- Lower shell of a 10 kg river survey boat; keeps motors and batteries dry.
- Datum: profiler axis, x aft, y sideways, z up from the ground. All is symmetrical about y = 0.
- Profiler: 130 mm diameter, lower end at z = 32, hanging in open water.
- Deck: 715 x 428 mm, edge at z = 211; its 1.6 mm tongue, 6.3 mm inside the edge, presses a 3 mm foam strip to 2 mm. Screws near 236/36, 212/89, 186/165, 95/184, -69/199, -234/178, -393/116, -436/34; the deck's bosses for them end at z = 215, the last two at 205 and 211.
- Deck's well: mouth x -202 to 84, y ±75, its foot at z = 149.8; screws at -214/18 and 93.5/36, in bosses that end at z = 150.
- Drives: shafts at y = 125, z = 33; 16.2 mm spigots with O-rings at x = 54 to 61; M3 inserts at x = 32.3, y = 125 ± 11, z = 23.
- Battery trays: screws at x = -72 ± 19, y = 158.5 ± 10, z = 11.5.
- Propeller ducts: screwed to the sterns at y/z 125/64.5, 93.5/12.5 and 156.5/12.5.
- Intake guards, 5 mm deep: screwed below at x = 40 and 137, y = 125 ± 31.5.
- Gravel landings; 1,500 a year.

The profiler must be wet afloat and off the ground ashore, so the hull is two deep floats joined by a tunnel roof 145 mm up. The channel is 164 mm wide at the keels and at least 14 mm clear of the profiler on each side.

So many bosses, a seal groove and 1,500 a year call for injection-moulded ABS, with 2.8 mm walls and about 1 degree of draft. The screws along the deck's edge go up from below through counterbored columns, whose walls keep the water out, so only the screw's own hole needs a seal.

Each stern has an arched water tunnel of 27 mm radius that rises from the keel at 30 degrees to the propeller's line. The drive's sleeve stands in that ramp. Its 16.4 mm bore is reamed, because it sets the O-rings' squeeze, and a 1 mm lead-in keeps them from being cut. The holes for the M3 inserts are blind, so no drive screw opens a path for water. The keels rise 6 mm aft, which leaves room for an intake guard above the gravel.

The part in CadQuery (millimetres):

```python
"""Hull."""

import math
import cadquery as cq

WALL = 2.8
DRAFT = 1.0
SEAM_Z = 211  # lower edge of the deck's rim
RIM = [(256, 0, 60), (241, 73, 16), (214, 106, 18), (191, 182, 24), (-20, 207, 2500), (-162, 214, 50), (-232, 193, 40), (-256, 178, 30), (-415, 125, 13), (-437, 62, 150), (-464, 0, 60)]
ROOF_Z = 145  # roof of the tunnel between the floats
ROOF = [(190, 0, 60), (184, 66, 16), (170, 104, 18), (160, 164, 16), (-20, 186, 2000), (-152, 192, 60), (-222, 173, 40), (-262, 159, 30), (-345, 123, 13), (-360, 58, 150), (-372, 0, 60)]
FLOAT_TOP = 196
FLOAT_KEEL = [(158, 66, 9), (158, 168, 9), (20, 179, 2000), (-140, 189, 200), (-222, 171, 350), (-366, 119, 9), (-210, 82, 400), (40, 82, 300)]
FLOAT_HEAD = [(174, 62, 9), (174, 172, 9), (20, 190, 2000), (-143, 200, 200), (-227, 178, 350), (-398, 119, 9), (-215, 78, 400), (50, 78, 300)]
BILGE = 5
STEP_Z, STEP_X = 6, (-45, 16)  # the keel rises aft so that the weed guard stays off the ground
LIP_OUT, GROOVE_OUT, GROOVE_IN, LIP_IN, FLARE_IN = 3.1, 4.8, 7.8, 9.3, 5.5
LIP_Z, FLARE_Z = 215, 208
SHELL_SCREWS = [(236, 36, 15, 215), (212, 89, 11, 215), (186, 165, 11, 215), (95, 184, 11, 215), (-69, 199, 11, 215), (-234, 178, 11, 215),
                (-393, 116, 14, 205), (-436, 34, 15, 211)]
SHELL_GRIP = 5.5
PILOT_D = 2.3
PASS_D = 3.3
HEAD_ROOM = 6.2
BOSS_D = 6.4
WELL_MOUTH = [(84, 71, 32), (-35, 75, 1200), (-158, 74, 60), (-202, 30, 22)]
WELL_SCREWS = [(-214, 18), (93.5, 36)]
WELL_JOINT = 150
DRIVE_Y, DRIVE_Z = 125, 33
DUCT_SCREWS = [(0, 31.5), (-31.5, -20.5), (31.5, -20.5)]
TUNNEL_R, RAMP_X, RAMP_ANGLE, RAMP_BEND = 27, 132, 30, 40  # the intake rises from the keel and bends onto the shaft's line
SLEEVE_X, SLEEVE_L, SLEEVE_BORE, SLEEVE_LEAD, HOOD_R = 52, 10, 16.4, 1, 8.7
HOUSING_BODY = 28
HOUSING_FLATS = (-10, 14)
MOUNT_Y = 11
MOUNT_INSERT = (4, 6)
MOUNT_HOLE = 13.5
CHAMBER_L = 25
THRUST_T = 1
END_PLAY = 0.2
COUPLER_L = 18.5
COUPLER_SCREWS = (3, 15.5)
GUARD_X = (40, 137)
GUARD_Y = 31.5
TRAY_AT = (-72, 158.5)
TRAY_FOOT_Z = 11.5
TRAY_LEGS = [(x, y) for x in (-19, 19) for y in (-10, 10)]
SIDES = (-1, 1)


def lean(height, angle=DRAFT):
    return abs(height) * math.tan(math.radians(angle))


def whole(half):
    return half + [(x, -y, r) for x, y, r in half[::-1] if y]


def oblong(x0, x1, y0, y1, r):
    return [(x1, y0, r), (x1, y1, r), (x0, y1, r), (x0, y0, r)]


def headings(corners):
    """Each corner with its radius and the directions in and out of it."""
    points = [cq.Vector(x, y, 0) for x, y, _ in corners]
    return [(p, c[2], (p - a).normalized(), (b - p).normalized()) for a, p, b, c in zip(points[-1:] + points, points, points[1:] + points[:1], corners)]


def inset(corners, by):
    moved = []
    for p, r, a, b in headings(corners):
        q = p + cq.Vector(0, 0, 1).cross(a + b) * (by / (1 + a.dot(b)))
        moved.append((q.x, q.y, max(r - math.copysign(1, a.cross(b).z) * by, 0.3)))
    return moved


def arcs(corners):
    """Start, middle, end and centre of the arc at each corner."""
    found = []
    for p, r, a, b in headings(corners):
        half = math.acos(a.dot(b)) / 2
        inward = (b - a).normalized()
        reach = r * math.tan(half)
        found.append((p - a * reach, p + inward * (r * (1 / math.cos(half) - 1)), p + b * reach, p + inward * (r / math.cos(half))))
    return found


def outline(corners, z=0):
    bends, edges = arcs(corners), []
    for (start, middle, end, _), following in zip(bends, bends[1:] + bends[:1]):
        edges += [cq.Edge.makeThreePointArc(start, middle, end), cq.Edge.makeLine(end, following[0])]
    return cq.Wire.assembleEdges(edges).translate(cq.Vector(0, 0, z))


def nearest(corners, point):
    """The point of the outline that is closest to the given one."""
    bends, found = arcs(corners), []
    for (start, middle, end, centre), following in zip(bends, bends[1:] + bends[:1]):
        way = following[0] - end
        found.append(end + way * min(max((point - end).dot(way) / way.dot(way), 0), 1))
        on_arc = centre + (point - centre).normalized() * (middle - centre).Length
        if (on_arc - middle).Length <= (start - middle).Length:
            found.append(on_arc)
    return min(found, key=lambda p: (p - point).Length)


def stack(*levels):
    """A ruled solid through (corners, z) levels."""
    return cq.Solid.makeLoft([outline(*level) for level in levels], True)


def taper(corners, z0, z1, draft=DRAFT):
    """The outline at z0, narrowing toward z1; a negative draft widens it."""
    return stack((corners, z0), (inset(corners, lean(z1 - z0, draft)), z1))


def rib(corners, width, z0, z1, draft=0.5):
    """A closed rib along the outline, of that width at its tip z0 and growing toward its root z1."""
    return taper(inset(corners, -width / 2), z0, z1, -draft).cut(taper(inset(corners, width / 2), z0, z1, draft))


def post(x, y, d, z0, z1, draft=DRAFT):
    """A round post of diameter d at z0, narrowing toward z1; a negative draft widens it."""
    return cq.Solid.makeCone(d / 2, d / 2 - lean(z1 - z0, draft), abs(z1 - z0), cq.Vector(x, y, z0), cq.Vector(0, 0, z1 - z0))


def rod(start, end, d):
    way = cq.Vector(*end) - cq.Vector(*start)
    return cq.Solid.makeCylinder(d / 2, way.Length, cq.Vector(*start), way)


def shell_screws():
    """Place of each shell screw and the height of its joint."""
    found = []
    for x, y, inside, z in SHELL_SCREWS:
        at = nearest(inset(whole(RIM), inside), cq.Vector(x, y, 0))
        found += [(round(at.x, 1), side * round(at.y, 1), z) for side in SIDES]
    return found


def transom_x(z):
    return FLOAT_KEEL[0][0] + (FLOAT_HEAD[0][0] - FLOAT_KEEL[0][0]) * z / FLOAT_TOP


def both(solids):
    return [*solids, *(s.mirror("XZ") for s in solids)]


def group(solids):
    """Solids to be added or cut in one step."""
    return cq.Workplane().newObject(solids)


HOUSING_X = SLEEVE_X - HOUSING_BODY
COUPLER_X = HOUSING_X + CHAMBER_L - END_PLAY - THRUST_T - COUPLER_L
KEY_HOLES = [COUPLER_X - HOUSING_X + z for z in COUPLER_SCREWS]  # holes in the drive's housing, from its front end; the drive's M3 screws stand level with the first
MOUNT_BOSSES, MOUNT_Z = [(HOUSING_X + KEY_HOLES[0], DRIVE_Y + side * MOUNT_Y) for side in SIDES], DRIVE_Z + HOUSING_FLATS[0]
TRAY_BOSSES = [(TRAY_AT[0] + x, TRAY_AT[1] + y) for x, y in TRAY_LEGS]
WELL_BOSSES = [(x, side * y) for x, y in WELL_SCREWS for side in SIDES]
GUARD_BOSSES = [(x, DRIVE_Y + side * GUARD_Y) for x in GUARD_X for side in SIDES]


def float_body(wall):
    """The starboard float, or with a wall the room inside it."""
    keel = [(-450, wall), (STEP_X[0], wall), (STEP_X[1], STEP_Z + wall), (250, STEP_Z + wall)]
    profile = [(x, z, 150 if 0 < k < 3 else 1) for k, (x, z) in enumerate(keel)] + [(250, 250, 1), (-450, 250, 1)]
    below = [(x - (u - x) * 2 / FLOAT_TOP, y - (v - y) * 2 / FLOAT_TOP, r) for (x, y, r), (u, v, _) in zip(FLOAT_KEEL, FLOAT_HEAD)]
    side_view = outline(profile).rotate(cq.Vector(0, 0, 0), cq.Vector(1, 0, 0), 90)
    return (
        cq.Workplane(obj=stack((inset(below, wall), -2), (inset(FLOAT_HEAD, wall), FLOAT_TOP - wall)))
        .intersect(cq.Solid.extrudeLinear(side_view, [], cq.Vector(0, 250, 0)))
        .faces().filter(lambda f: abs(f.normalAt().z) < 0.5)
        .edges().filter(lambda e: e.BoundingBox().zmax < STEP_Z + wall + 0.1)
        .fillet(BILGE - wall)
    )


def arch(x, r):
    """A round top about the starboard shaft, on sides that open down to below the keel."""
    a, depth = math.radians(DRAFT), DRIVE_Z - STEP_Z / 2
    top, foot = (r * math.cos(a), r * math.sin(a)), (r / math.cos(a) + lean(depth), -depth)
    return (
        cq.Workplane("YZ", origin=(x, DRIVE_Y, DRIVE_Z))
        .moveTo(*top)
        .threePointArc((0, r), (-top[0], top[1]))
        .lineTo(-foot[0], foot[1])
        .lineTo(*foot)
        .close()
    )


def tunnel(wall):
    """The intake under the starboard float's stern, and the hood in its ramp from which the stern tube comes."""
    stern, ramp = 200, math.radians(RAMP_ANGLE)
    # all that lies aft of the hood's front and of the sleeve's end
    front, back = (
        cq.Workplane(cq.Plane((SLEEVE_X + x, DRIVE_Y, MOUNT_Z), (0, 1, 0), (1, 0, -lean(1)))).rect(200, 200).extrude(200)
        for x in (WALL - wall, SLEEVE_L)
    )
    hood = arch(SLEEVE_X - 2, HOOD_R + wall).extrude(RAMP_X - SLEEVE_X).intersect(front)
    if not wall:  # the sleeve, with the hood cored out under it
        sleeve = rod((SLEEVE_X, DRIVE_Y, DRIVE_Z), (RAMP_X, DRIVE_Y, DRIVE_Z), SLEEVE_BORE + 2 * WALL)
        hood = hood.cut(cq.Workplane(obj=sleeve).cut(back))
    bend = RAMP_BEND * math.tan(ramp / 2)
    middle = (
        cq.Workplane("XZ", origin=(RAMP_X, DRIVE_Y, DRIVE_Z))
        .moveTo(stern - RAMP_X, 0)
        .lineTo(bend, 0)
        .tangentArcPoint((-bend * math.cos(ramp), -bend * math.sin(ramp)), relative=False)
        .lineTo(-130 * math.cos(ramp), -130 * math.sin(ramp))
    )
    return hood.union(arch(stern, TUNNEL_R + wall).sweep(middle))


def hull_skin():
    rim = whole(RIM)
    deck = stack((whole(ROOF), ROOF_Z), (inset(rim, FLARE_IN), FLARE_Z), (inset(rim, LIP_OUT), SEAM_Z), (inset(rim, LIP_OUT - 0.1), LIP_Z + 3))
    return cq.Workplane(obj=deck).union(group(both([float_body(0).cut(tunnel(0)).val()])))


def hull_room():
    """The inside of the hull and all above it, less bosses, ribs and lips."""
    rim, mouth, floor = whole(RIM), inset(whole(WELL_MOUTH), -WALL / 2), ROOF_Z + WALL
    fittings = [post(x, y, BOSS_D, z, 0, -DRAFT) for places, z in ((TRAY_BOSSES, TRAY_FOOT_Z), (GUARD_BOSSES, STEP_Z + 10.5)) for x, y in places]
    fittings += [post(x, y, MOUNT_INSERT[0] + 4.4, MOUNT_Z, 0, -DRAFT) for x, y in MOUNT_BOSSES]
    for y, z in DUCT_SCREWS:
        x = transom_x(DRIVE_Z + z)
        fittings.append(taper(oblong(x - 10, x + 2, DRIVE_Y + y - 2.9, DRIVE_Y + y + 2.9, 1), DRIVE_Z + z + 3, DRIVE_Z + z - 6, -DRAFT))
    return (
        cq.Workplane(obj=stack((inset(whole(ROOF), WALL - 0.6), floor), (inset(rim, LIP_IN), FLARE_Z + 1), (inset(rim, LIP_IN - 0.15), LIP_Z + 1)))
        .union(group(both([float_body(WALL).cut(tunnel(WALL)).val()])))
        .cut(group([rib(inset(mouth, side * (WALL / 2 + 1.3)), 1.6, floor + 4, floor - 1) for side in SIDES]))
        .cut(group([post(x, y, HEAD_ROOM + 3.6, z + (z == LIP_Z) * 2, ROOF_Z - 40, -0.5) for x, y, z in shell_screws()]))
        .cut(group([post(x, y, BOSS_D, WELL_JOINT, ROOF_Z, -DRAFT) for x, y in WELL_BOSSES]))
        .cut(group(both(fittings)))
        .union(group(both([post(x, y, PILOT_D + 0.1, TRAY_FOOT_Z + 1, WALL + 0.2, 0.5) for x, y in TRAY_BOSSES])))
        .union(group(both([post(x, y, MOUNT_INSERT[0], MOUNT_Z - MOUNT_HOLE, MOUNT_Z + 1, -0.1) for x, y in MOUNT_BOSSES])))
        .union(cq.Workplane(origin=(-105, 0, LIP_Z)).box(830, 540, 50, centered=(True, True, False)))
        .union(group([rib(inset(rim, (GROOVE_IN + GROOVE_OUT) / 2), GROOVE_IN - GROOVE_OUT - 0.1, SEAM_Z, LIP_Z + 1, DRAFT)]))
    )


def hull_openings():
    """What opens from below: the well's mouth, the holes of the well and shell screws, and the pilots of the weed guards."""
    cuts = [taper(inset(whole(WELL_MOUTH), 1.9), ROOF_Z - 1, ROOF_Z + WALL + 6, 0.2), *(post(x, y, PASS_D, WELL_JOINT + 1, ROOF_Z - 1, -0.5) for x, y in WELL_BOSSES)]
    for x, y, z in shell_screws():
        cuts += [post(x, y, HEAD_ROOM, z - SHELL_GRIP, ROOF_Z + 10, -0.5), post(x, y, PASS_D, z + 1, z - SHELL_GRIP - 1, -0.5)]
    return cuts + both([post(x, y, PILOT_D + 0.1, STEP_Z - 1, STEP_Z + 8.5, 0.5) for x, y in GUARD_BOSSES])


def hull_side_holes(bore):
    """Along x in the starboard float: the sleeve's bore and the pilots of the duct."""
    pilots = [rod((transom_x(DRIVE_Z + z) - 8, DRIVE_Y + y, DRIVE_Z + z), (190, DRIVE_Y + y, DRIVE_Z + z), PILOT_D) for y, z in DUCT_SCREWS]
    return [rod((SLEEVE_X - 1, DRIVE_Y, DRIVE_Z), (190, DRIVE_Y, DRIVE_Z), bore), *pilots]


lead_in = cq.Solid.makeCone(SLEEVE_BORE / 2 + SLEEVE_LEAD, SLEEVE_BORE / 2 - 1, SLEEVE_LEAD + 1, cq.Vector(SLEEVE_X, DRIVE_Y, DRIVE_Z), cq.Vector(1, 0, 0))
hull = (
    hull_skin()
    .cut(hull_room())
    .cut(group(hull_openings()))
    .cut(group(both(hull_side_holes(SLEEVE_BORE))))
    .cut(group(both([lead_in])))
)

result = hull
```
